A photoresist pump's filter line begins at one fitting; its resist comes from another, on the feed stage. Connect the two outside the pump, without a joint in between.

Datum: the tip of the first fitting's nose, with y pointing out along it; mm. The second nose is parallel, 20.22 to the side, and its tip is at y −10. Both noses are 6.3 across and 8.5 long, and end in a 45° cone that narrows to 3.95.

Each has a 7/16-20 UNF nut with a 6.5 throat, which presses a flared end onto the cone. Finger tight, the nut's back stands 3.3 beyond the tip; it has to draw back 9.2 to leave its thread. It can't pass over a flare.

The liquid is resist in PGMEA, at up to 172 kPa and 18 to 30 °C, and may touch no metal. Quantity: 1,500 a year.

A single length of PFA tube, 6.35 outside and 3.95 inside, needs no joint between the noses. PFA stands PGMEA, and when warm it takes both flare and bend. Pressure stresses its 1.2 wall with only 0.172 × 3.95/(2 × 1.2) = 0.28 MPa.

The noses are parallel, so a half turn joins them, at a radius of 20.22/2 = 10.1. That is 1.6 tube diameters, tight enough that the tube must be bent warm.

The turn begins 12.5 beyond the first tip. The nut needs 3.3 + 9.2 = 12.5 to come off its thread, so it backs off along straight tube. The other leg is 10 longer, because its nose ends 10 lower.

Both ends are flared to 6.22 inside, 0.08 tight on the nose, with a 45° cone for the seal. As the nuts can't pass a flare, they go on first; the tube is flared while straight and then bent.

CAD program (OpenSCAD, mm):

```openscad
// Feed loop.

$fn = 96;

PORT_PITCH = 19;
LOW_Z = 86.5;
HIGH_Z = 106.5;
FILTER_X = -24 + PORT_PITCH;
FEED_X = -8;
LOW_BOSS = 113.5;
HIGH_BOSS = 107.5;
FLARE_THREAD = 9.5;
NOSE_D = 6.3;
NOSE_L = 8.5;
LONG_BODY = 7;
SHORT_BODY = 3;
CORE_DRAFT = 0.01;
LONG_TIP = LOW_BOSS + LONG_BODY + FLARE_THREAD + NOSE_L;
SHORT_TIP = HIGH_BOSS + SHORT_BODY + FLARE_THREAD + NOSE_L;
TUBE_D = 6.35;
TUBE_BORE = 3.95;
FLARE_WALL = 0.8;
FLARE_APEX = 3.4;
FLARE_TIGHT = 0.08;
LOOP_Y = 151;

span = round(norm([FEED_X - FILTER_X, HIGH_Z - LOW_Z]) * 100) / 100;
leg = LOOP_Y - LONG_TIP;

// The 45 degree cone and the side of the nose that a flared 1/4 inch PFA tube is pushed over, from its tip.
function nose(tip, length = NOSE_L, tight = 0) =
    let (r = (NOSE_D - tight) / 2, bore = TUBE_BORE / 2)
    [[bore, tip], [r, tip + bore - r], [r + CORE_DRAFT * (length + bore - r), tip - length]];

// A straight tube along z up to z = 0, with a flared end that lies tight over a nose; the nose's tip is at z = -length.
module flared_tube(length) {
    r = TUBE_D / 2;
    outer = (NOSE_D - FLARE_TIGHT) / 2 + FLARE_WALL;
    flare_length = NOSE_L - 1;
    rotate_extrude()
        polygon(concat(
            [[TUBE_BORE / 2, 0]],
            nose(-length, flare_length, FLARE_TIGHT),
            [
                [outer, -length - flare_length],
                [outer, -length + FLARE_APEX - outer],
                [r, -length + FLARE_APEX - r],
                [r, 0]
            ]
        ));
}

module tube_section() {
    difference() {
        circle(d = TUBE_D);
        circle(d = TUBE_BORE);
    }
}

// The whole loop, from nose to nose; the origin is the tip of the first fitting's nose, and y points out along it.
translate([span / 2, leg, 0])
    union() {
        rotate_extrude(angle = 180)
            translate([span / 2, 0])
                tube_section();
        translate([-span / 2, 0, 0])
            rotate([-90, 0, 0])
                flared_tube(leg);
        translate([span / 2, 0, 0])
            rotate([-90, 0, 0])
                flared_tube(leg + LONG_TIP - SHORT_TIP);
    }
```
